- This frame holds a depth camera on the end face of a rover's plastic lid and covers its edges.
- The camera is 46 x 48 mm with 6 mm corners and stands 14 mm proud of the face. It sees 100 x 75 degrees through its glass front.
- Datum: the camera's axis on the lid's face, y upward.
- The lid is 3 mm thick and can be reached from behind. Screws may pass it at x = ±28, y = 12. The camera's cable passes it by a 16 mm hole on the axis.
- From y = -24 downward, a skirt stands about 6 mm in front of the face and slopes further out at 14 degrees. Nothing may touch it.
- Loads: the camera's 55 g, knocks and washing by hand.
- Outdoors, -10 to 40 °C, sun and rain.
- 60 a year.

Sixty a year don't pay for a mould, and the stepped back is awkward to mill. Printing in PA12 powder makes it in one piece and is tough enough for knocks.

The outside is 68 x 66 mm and 16 deep, with rounded edges. From behind, a pocket of 46.6 x 48.6 mm and 14 deep takes the camera with 0.3 mm of play all round. A 2 mm lip in front keeps it in. The lip's window is 42 x 44 mm: its edge is 21 mm from the axis and only 2 mm ahead of the glass, so it stays outside the view.

At the bottom the skirt is in the way. Below y = -23 the back is cut away by 9 mm, which leaves a 7 mm chin that hangs over the skirt without touching it.

Two blind 2.8 mm holes, 12 deep, take tapping screws from inside the lid. No screw head shows. Rain can pass the 0.3 mm gap round the camera and creep behind the bezel, so the lid's cable hole and both screw holes each need a ring of sealant, under the camera and under the bezel, when these are fitted. What gets into the pocket runs out at the bottom, where the cut-away back leaves it open.

CAD program (FreeCAD, mm):

```python
"""Eye bezel. Frames a depth camera; its chin overhangs the sloping skirt."""

import FreeCAD as App
import Part
from FreeCAD import Vector

SHELF_Z = 481
EYE_Z, EYE_SIZE, EYE_WINDOW, EYE_DEPTH, EYE_CHIN, EYE_SCREW_AT = 505, (68, 66), (42, 44), 16, 9, (28, 12)
PORT_PILOT = 2.8
SIDES = (-1, 1)


def rounded_box(width, length, height, radius):
    """A box centred on the z axis, standing on z = 0, its upright edges rounded."""
    box = Part.makeBox(width, length, height, Vector(-width / 2, -length / 2, 0))
    upright = [e for e in box.Edges if abs(e.CenterOfMass.z - height / 2) < 1e-4]
    return box.makeFillet(radius, upright)


chin = SHELF_Z - EYE_Z
bezel = rounded_box(*EYE_SIZE, EYE_DEPTH, 14)
bezel = bezel.makeFillet(4, [e for e in bezel.Edges if e.CenterOfMass.z > EYE_DEPTH - 1e-4])
bezel = bezel.cut(Part.makeBox(*EYE_SIZE, EYE_CHIN, Vector(-EYE_SIZE[0] / 2, chin + 1 - EYE_SIZE[1], 0)))
bezel = bezel.cut(rounded_box(EYE_WINDOW[0] + 4.6, EYE_WINDOW[1] + 4.6, EYE_DEPTH - 2, 6.3))
bezel = bezel.cut(rounded_box(*EYE_WINDOW, EYE_DEPTH, 4))
for s in SIDES:
    bezel = bezel.cut(Part.makeCylinder(PORT_PILOT / 2, 12, Vector(s * EYE_SCREW_AT[0], EYE_SCREW_AT[1], 0)))

result = bezel.removeSplitter()
Part.show(result)
```
